Spray tank for a drone: 10 L, lifted out by hand for rinsing, 400 a year. Datum: the top of its four support pads, on the tank's centre; x sideways, y backward.

- Pads: 16 x 40 mm, at x ±146, y -27 and +52 mm.
- Frame opening, from -3 to -63 mm: 258 x 174 mm at its tightest, corner radii 46 mm, but 63 mm at the rear corner on the -x side.
- Hold-downs: two turn buttons, -63 to -69 mm, reaching in to x ±121.5 mm.
- Room above the frame: y -99 to +103 mm, narrowing to -91 mm below z +2 mm and to +95 mm below z +4 mm. Nothing below -313 mm.
- Filler ring: 76 mm spigot, seat centred at x 156, z +113 mm, tilted 30° toward +x.
- Outlet ring: 34 mm spigot, facing forward at z -262 mm.
- Level sensor: 10 mm hole, facing +x at z -248 mm.

It must not hold much over 10 L, as the drone can't lift more. Pesticide, sun, 3 g landings.

At 400 a year a hollow body this size suits rotational moulding: the mould is cheap, and HDPE resists the chemicals and, in a UV-stabilised grade, the sun. Walls are 3 mm, with generous radii so that the powder fills the corners. Powder would fill sharp rims badly, so the filler seat, the finger grips and the lower rims of the grooves have 2 mm radii; the filler ring keeps a seat 3.5 mm wide. The grooves' upper rims stay plain: they open at 131°, and a radius would take off only 0.2 mm. The lower rims' radii stop about 4 mm short of each end, at a sharp step 1.5 mm high, which must be blended away before the mould is made.

A head of 352 x 186 mm rests on the pads. A belly of 256 x 172 mm hangs through the opening, and its one 62 mm corner lets the tank in one way only. A narrower sump below it gathers the last liquid at the outlet and ends at -293 mm.

That shape would hold too much. A pocket 160 mm wide and 114 mm deep in the belly's back takes out about 3.4 L and also checks sloshing. An estimated 10 L reaches the top mark and 11.3 L the brim, to be tested by filling.

Grooves 8 mm deep along both flanks take the turn buttons. Moulded tanks vary by about 1%, though: a belly 2.6 mm too wide jams in the opening, which leaves 2 mm, and grooves 7 mm deep, with floors 242 mm apart, would leave the buttons only 1 mm. At 8 mm the floors are 240 mm apart and leave 3 mm, so a tank hard against one side of the opening still clears its button by 0.5 mm. Each tank cools on a fixture that keeps the belly's width within ±1.3 mm. The handle is a 22 mm moulded tube, but only 23 mm clear of the top, tight for gloves, so both ends have finger grips underneath. Those need loose pieces in the mould. The holes are drilled afterwards.

The part in CadQuery (millimetres):

```python
"""Tank. Z counts from the ground under the drone: the brief's datum, the top of the pads, is at z 433."""

import math
import cadquery as cq

ARM_Z = 400  # floor to the arm axes
PLATE_T = 2
FRAME_H = 56  # between the plates
DECK_Z = ARM_Z + FRAME_H / 2 + PLATE_T  # top of the top plate
TANK_WALL = 3
TANK_BLEND = 4
PAD_T = 3
TANK_HEAD = (176, 93, DECK_Z + PAD_T, 528, 45, 8, 22)
TANK_BELLY = (128, 86, 200, 470, 45, 27, 10)  # each tank cools on a fixture that keeps the belly's width within 1.3 either way
TANK_SUMP = (36, 54, 140, 240, 12, 10, 10)
TANK_CHANNEL = (45, 18, 22, 30, 12)  # down the belly's front: half width at the face and at the floor, depth, radii at both
TANK_KEY_R = 62  # one rear corner of the belly, as in the frame's opening: the tank goes in one way only
TANK_POCKET = (160, 236, 421, 114, 20, 2)  # in the belly's back, a baffle: wide, bottom, top, deep, radius, draft
TANK_GROOVE = (363, 372, 379, 8)  # along both sides, for the turn buttons: lower flank, floor to, mouth to, deep
TANK_RIM = 2  # radius at the rims of filler seat and finger grips, and at the grooves' lower rims
HANDLE, HANDLE_D, HANDLE_BEND = [(-134, 510), (-94, 562), (14, 562), (80, 510)], 22, 30
TANK_NOTCH = (162, 66, 44, 16)  # finger grips under the ends, formed by loose pieces in the mould: from x, wide at the foot, wide at the top, high
NECK_AT = (134, 508)
NECK_TILT = 30
NECK_H = 58
NECK_THREAD = 14
NECK_FOOT_D = 87
NECK_SPIGOT = 76
DRAIN_SPIGOT = 34
TICKS, TICK_Y, TICK = [504 - 8.2 * k for k in range(7)], -58, (14, 1.6, 0.5)  # 10 L, the rated fill, and down to 7 L by halves
LOW_TICKS = (256, 306, 357)  # 2, 3 and 4 L, on the belly's far side
DRAIN_Z = 171
PROBE_Z = 185
PROBE_D = 10


def sin(a):
    return math.sin(math.radians(a))


def cos(a):
    return math.cos(math.radians(a))


def tan(a):
    return math.tan(math.radians(a))


def outline(points):
    """A polygon; a third number rounds that corner."""
    shape = cq.Sketch().face(cq.Wire.makePolygon([cq.Vector(p[0], p[1]) for p in points], close=True))
    for p in points:
        if len(p) > 2:
            shape = shape.reset().vertices(cq.NearestToPointSelector((p[0], p[1], 0))).fillet(p[2])
    return shape.reset()


def both_sides(half):
    return [*half, *[(-p[0], *p[1:]) for p in reversed(half)]]


def new_edges(body, *parts):
    """The edges of a body that none of the parts it was made from had."""
    old = cq.Compound.makeCompound([e for part in parts for e in part.edges().vals()])

    def is_new(edge):
        spots = [edge.positionAt(t).toTuple() for t in (0.2, 0.45, 0.8)]
        return any(cq.Vertex.makeVertex(*spot).distance(old) > 1e-3 for spot in spots)

    return body.edges().filter(is_new)


def belly_plan(grow, channel=False):
    """The belly's outline about its own middle, grown all round."""
    half_w, half_d, r = TANK_BELLY[0] + grow, TANK_BELLY[1] + grow, TANK_BELLY[4] + grow
    face, floor, deep, face_r, floor_r = TANK_CHANNEL
    shift = grow * tan(math.degrees(math.atan2(deep, face - floor)) / 2)
    flank = [(floor - shift, deep - half_d, floor_r - grow), (face - shift, -half_d, face_r + grow)]
    front = both_sides(flank[::-1])[::-1] if channel else []
    return outline([(half_w, -half_d, r), (half_w, half_d, r), (-half_w, half_d, TANK_KEY_R + grow), (-half_w, -half_d, r), *front])


NECK = cq.Plane((NECK_AT[0], 0, NECK_AT[1]), (cos(NECK_TILT), 0, -sin(NECK_TILT)), (sin(NECK_TILT), 0, cos(NECK_TILT)))
NECK_SEAT = NECK_H - NECK_THREAD
DRAIN = cq.Plane((0, -TANK_SUMP[1], DRAIN_Z), (1, 0, 0), (0, -1, 0))
PROBE = cq.Plane((TANK_SUMP[0], 0, PROBE_Z), (0, 1, 0), (1, 0, 0))


def tank_lobe(half_w, half_d, bottom, top, plan_r, bottom_r, top_r, inset, plan=None):
    if plan is None:
        plan = cq.Sketch().rect(2 * (half_w - inset), 2 * (half_d - inset)).vertices().fillet(plan_r - inset).reset()
    return (
        cq.Workplane("XY", origin=(0, 0, bottom + inset))
        .placeSketch(plan)
        .extrude(top - bottom - 2 * inset)
        .faces("<Z").edges().fillet(bottom_r - inset)
        .faces(">Z").edges().fillet(top_r - inset)
    )


def tank_pocket(inset):
    wide, bottom, top, deep, r, draft = TANK_POCKET
    length = deep + inset + TANK_HEAD[1] - TANK_BELLY[1]

    def section(grow):
        return cq.Sketch().rect(wide + 2 * grow, top - bottom + 2 * grow).vertices().fillet(r + grow).reset()

    return (
        cq.Workplane("XZ", origin=(0, TANK_HEAD[1], (bottom + top) / 2))
        .placeSketch(section(inset), section(inset - length * tan(draft)).moved(cq.Location(cq.Vector(0, 0, length))))
        .loft()
        .faces("<Y").edges().fillet(r / 2 + inset)
    )


def tank_groove(side, inset):
    low, floor_to, mouth_to, deep = TANK_GROOVE
    x = TANK_BELLY[0] - deep - inset
    rise = inset * tan(math.degrees(math.atan2(deep, mouth_to - floor_to)) / 2)
    flank = [(x, low - inset, 1 + inset), (x + 2 * deep, low - inset), (x + 2 * deep, 2 * mouth_to - floor_to + rise), (x, floor_to + rise, 3 + inset)]
    return (
        cq.Workplane("XZ", origin=(0, TANK_BELLY[1], 0))
        .placeSketch(outline([(side * p[0], *p[1:]) for p in flank]))
        .extrude(2 * TANK_BELLY[1])
    )


def tank_lip(side):
    """What the radius takes off a groove's lower rim: all that lies outside a rounded belly, a little larger so that the faces cross cleanly."""
    low, deep, proud = TANK_GROOVE[0], TANK_GROOVE[3], 0.05
    return (
        cq.Workplane("XY", origin=(side * (TANK_BELLY[0] + TANK_RIM), 0, low))
        .box(2 * deep, 2 * TANK_BELLY[1], 3 * TANK_RIM)
        .cut(tank_lobe(*TANK_BELLY[:2], low - 20, low + proud, 0, TANK_RIM, TANK_RIM, 0, belly_plan(proud)))
    )


def tank_handle(inset):
    path = cq.Workplane("XZ").moveTo(*HANDLE[0])
    for before, corner, after in zip(HANDLE, HANDLE[1:], HANDLE[2:]):
        at = cq.Vector(*corner)
        back = (cq.Vector(*before) - at).normalized()
        ahead = (cq.Vector(*after) - at).normalized()
        half = back.getAngle(ahead) / 2
        start = at + back * (HANDLE_BEND / math.tan(half))
        middle = at + (back + ahead).normalized() * (HANDLE_BEND / math.sin(half) - HANDLE_BEND)
        end = at + ahead * (HANDLE_BEND / math.tan(half))
        path = path.lineTo(start.x, start.y).threePointArc((middle.x, middle.y), (end.x, end.y))
    path = path.lineTo(*HANDLE[-1])
    (x, z), (next_x, next_z) = HANDLE[:2]
    foot = cq.Plane((x, 0, z), normal=(next_x - x, 0, next_z - z))
    return cq.Workplane(foot).circle(HANDLE_D / 2 - inset).sweep(path, transition="transformed")


def tank_notch(side, inset):
    x, foot, top, high = TANK_NOTCH
    flanks = both_sides([(foot / 2 + 1.2 * inset, TANK_HEAD[2] - 1), (top / 2 + 0.55 * inset, TANK_HEAD[2] + high + inset, 5 + inset)])
    return (
        cq.Workplane("YZ", origin=(side * (x - inset), 0, 0))
        .placeSketch(outline(flanks))
        .extrude(side * TANK_HEAD[4])
        .faces("<X" if side > 0 else ">X").edges("not <Z").fillet(2 + inset)
    )


def tank_spout(inset):
    spout = cq.Workplane(NECK).workplane(offset=-16).circle(NECK_FOOT_D / 2 - inset).extrude(NECK_SEAT + 16 - inset)
    if not inset:
        spout = spout.edges(">Z").fillet(TANK_RIM)
    return spout


def tank_body(inset=0):
    """The tank's outside, or with an inset the room in it."""
    body = tank_lobe(*TANK_HEAD, inset)
    for lobe in (tank_lobe(*TANK_BELLY, inset, belly_plan(-inset, channel=True)), tank_lobe(*TANK_SUMP, inset), tank_handle(inset), tank_spout(inset)):
        joined = body.union(lobe)
        body = new_edges(joined, body, lobe).fillet(TANK_BLEND + inset)

    pocket = tank_pocket(inset)
    hollowed = body.cut(pocket)
    body = new_edges(hollowed, body, pocket).fillet(2 * TANK_WALL - inset)

    notches = [tank_notch(side, inset) for side in (1, -1)]
    notched = body.cut(notches[0]).cut(notches[1])
    body = notched if inset else new_edges(notched, body, *notches).fillet(TANK_RIM)

    for side in (1, -1):
        body = body.cut(tank_groove(side, inset))
    if not inset:
        for side in (1, -1):
            body = body.cut(tank_lip(side))
    return body


def tank_ticks():
    tick = (
        cq.Workplane("XY", origin=(TANK_HEAD[0] - TANK_HEAD[4], TANK_HEAD[4] - TANK_HEAD[1], 0))
        .circle(TANK_HEAD[4] + 1)
        .circle(TANK_HEAD[4] - TICK[2])
        .extrude(TICK[1])
        .intersect(
            cq.Workplane("XY", origin=(TANK_HEAD[0], TICK_Y - TICK[0] / 2, 0))
            .box(TANK_HEAD[4], TICK[0], TICK[1], centered=(True, True, False))
        )
    )
    low = (
        cq.Workplane("XY")
        .pushPoints([(TICK[2] - TANK_BELLY[0] - 1, -TICK[0], z) for z in LOW_TICKS])
        .box(1, 2 * TICK[0], TICK[1], centered=(False, True, False))
    )
    return [*(tick.translate((0, 0, z)) for z in TICKS), low]


TANK_HOLES = [(NECK, NECK_SPIGOT, NECK_SEAT), (DRAIN, DRAIN_SPIGOT, 0), (PROBE, PROBE_D, 0)]

tank = tank_body().cut(tank_body(TANK_WALL))
for tick in tank_ticks():
    tank = tank.cut(tick)
for mouth, d, seat in TANK_HOLES:
    tank = tank.cut(cq.Workplane(mouth).workplane(offset=seat - 2 * TANK_WALL).circle(d / 2).extrude(2 * TANK_WALL + 1))

result = tank
```
